Two lengths of a flexible track, each a steel band 102 mm wide and 1.9 mm thick, butt end to end. This part lies on top and ties them together. Take the joint line as y = 0 and the band's centreline as x = 0. Four M5 button screws, with heads 9.5 mm across and 2.75 mm high, pass down at x = −22 and 8, y = ±30, through the bands into a threaded plate below.

A welding carriage runs over the joint with its underside 8 mm above the band. Its drive wheel occupies x = 20 to 30, and its switch levers pass to the left of x = −35. The joint may see a 500 N pull along the track, outdoors and among weld spatter. 200 are needed a year.

The carriage has to pass over it, so height matters more than strength. I use 1.9 mm stainless 304, laser-cut flat. With the screw heads it stands 4.65 mm high and leaves about 3.4 mm under the carriage.

The outline is 44 × 76 mm, centred on the screws at x = −7. Its edges fall at x = −29 and 15, which clears the levers by 6 mm and the drive wheel by 5 mm. The 5.5 mm holes keep 5.25 mm of metal to the ends, and the screw heads bear fully on the plate.

Across a pair of holes the section is (44 − 11) × 1.9 = 63 mm², so 500 N gives only 8 MPa. The corners are rounded to 4 mm, because hands and cables pass over them. No bending or machining follows the laser.

The model, in OpenSCAD:

```openscad
// Joint plate.

$fn = 96;

eps = 0.01;

CLEAR_M5 = 5.5;  // ISO 273 clearance hole

function pair(middle, apart) = [middle - apart / 2, middle + apart / 2];

BAND_T = 1.9;
SCREW_ROW_X = -7;
BAND_SCREW_X = pair(SCREW_ROW_X, 30);
END_HOLE_Y = 30;
JOINT_W = 44;
JOINT_L = 76;
CORNER_R = 4;

module rounded_rectangle(w, l, r) {
    offset(r = r)
        square([w - 2 * r, l - 2 * r], center = true);
}

difference() {
    linear_extrude(height = BAND_T)
        translate([SCREW_ROW_X, 0])
            rounded_rectangle(JOINT_W, JOINT_L, CORNER_R);

    for (x = BAND_SCREW_X, y = [-END_HOLE_Y, END_HOLE_Y])
        translate([x, y, -eps])
            cylinder(d = CLEAR_M5, h = BAND_T + 2 * eps);
}
```
